Each pole of our switch is held to the frame by two M10 bolts that come in from behind. Inside the pole's hollow resin foot no spanner can reach, so something there has to receive them.

Datum: x = 0 at the foot's middle, z = 0 at the pole's deck level.

- Bolts at x = 0, z = 13 and 37. They stand 12.8 mm into the hollow past the foot's 14 mm rear wall.
- That wall has a slot for the bolts, open at the top, 11 wide at the lower bolt and 16 at z = 69.
- The hollow is at least 72 wide and 36 deep, and open at the top. A ledge along the rear wall, 10 deep and with its top at z = 1.7, carries the part's weight until the bolts catch. In front of the ledge the hollow is open below too.
- Load: each stroke ends with an estimated 160 N·m tipping the foot. This pulls up to 160 / 0.045 = 3.6 kN on the upper bolt. Dowels take the shear.

Resin must not be crushed locally. 3,600 a year, indoor use.

Two loose nuts would turn with the bolts and would press on the resin right beside the slot. One tapped plate solves both. It is 10 mm S235, laser cut, tapped M10 twice, tumbled and zinc plated.

It measures 62 x 46. The width carries the bolts' pull across the slot toward the foot's side walls, and spreads it over most of the rear wall's width. In a hollow 72 wide it has 5 mm of room on each side, so it drops in easily from above, but it can't spin.

The lower edge is 11 below the lower bolt, at z = 2. Resting on the ledge, the plate therefore has its threads within 0.3 mm of the bolts' height. Sideways it can still stand 5 mm off, and a bolt that hasn't caught can push it forward off the ledge, from where it falls out below. So the fitter centres it with a finger from above, and holds it against the rear wall until the first bolt has caught.

Ten millimetres gives a thread engagement of one bolt diameter, and the bolts reach right through. The corners are rounded to 3, so that they don't dig into the resin.

The part in CadQuery (millimetres):

```python
"""Clamp plate. The bolts' nut in the support's foot, where no spanner reaches; it takes their pull past the slot to the side walls. z = 0 is the level of the decks."""

import cadquery as cq

SUPPORT_BOLT_Z = (13, 37)
CLAMP_PLATE_T = 10
CLAMP_PLATE_Z = SUPPORT_BOLT_Z[0] - 11, SUPPORT_BOLT_Z[1] + 11

plate = (
    cq.Workplane("XZ")
    .center(0, sum(CLAMP_PLATE_Z) / 2)
    .rect(2 * 31, CLAMP_PLATE_Z[1] - CLAMP_PLATE_Z[0])
    .extrude(CLAMP_PLATE_T)
    .edges("|Y")
    .fillet(3)
)

bolt_holes = (
    cq.Workplane("XZ")
    .pushPoints([(0, z) for z in SUPPORT_BOLT_Z])
    .circle(10 / 2)  # M10
    .extrude(CLAMP_PLATE_T)
)

result = plate.cut(bolt_holes)
```
